A plant's 25.4 mm acid tube leaves a cabinet through the 10 mm polypropylene back panel, inside a containment pipe of 50 mm outside diameter; this part holds the pipe's end at the panel and lets any leak in the pipe run back into the cabinet, whose floor is a sump. The pipe comes from outside, square to the panel and with a slight fall toward it, and needs a DN40 socket 24 mm deep; inside, a door frame leaves 50 mm free round the tube's axis, and the tube's union begins 150 mm from the panel's outer face. Leaks may be hydrofluoric or hydrochloric acid or peroxide, without pressure, at 5 to 40 °C; 60 a year.

The part is a stepped ring, turned from thick PP tube. PP stands these acids and can be welded to the PP panel, which also makes the joint tight.

The outside is 63 mm. The socket, 49 mm wide and 24 deep, leaves a wall of 7 mm. Behind it the bore narrows to 44 mm, and this 2.5 mm step stops the pipe. Round the 25.4 mm tube there is still a 9.3 mm gap for the leak to run through.

The pipe, also of PP, is fused into the socket before the acid tube goes through. PP pipe of this size measures 50.0 to 50.5 mm, so it wouldn't slip into a 50 mm bore, and for socket fusion that bore would be about 1 mm too wide: the joint wouldn't be tight, and a leak could escape outside the cabinet. The socket is therefore bored to 49 mm.

Of the 44 mm length, 5 stand out behind the panel and 29 reach into the cabinet. The outer rim leaves a corner for the weld. The inner end lets a leak drip off clear of the panel instead of running down it. The pipe's end of the ring has a 1 mm chamfer outside.

The part in CadQuery (millimetres):

```python
"""Containment socket.

z = 0 is the step that stops the pipe, 19 mm inside the panel's outer face; z points out of the cabinet.
"""

import cadquery as cq

SHEET = 10  # PP panels and doors
CONDUIT_D = 63
CONDUIT_BORE = 44
CONDUIT_SOCKET = 49  # a PP pipe of 50 is fused into it
CONDUIT_L = 24

socket_ring = (
    cq.Workplane("XY", origin=(0, 0, -2 * SHEET))
    .circle(CONDUIT_D / 2)
    .extrude(2 * SHEET + CONDUIT_L)
    .faces(">Z")
    .edges()
    .chamfer(1)
    .faces(">Z")
    .workplane(origin=(0, 0, CONDUIT_L))
    .cboreHole(CONDUIT_BORE, CONDUIT_SOCKET, CONDUIT_L)
)

result = socket_ring
```
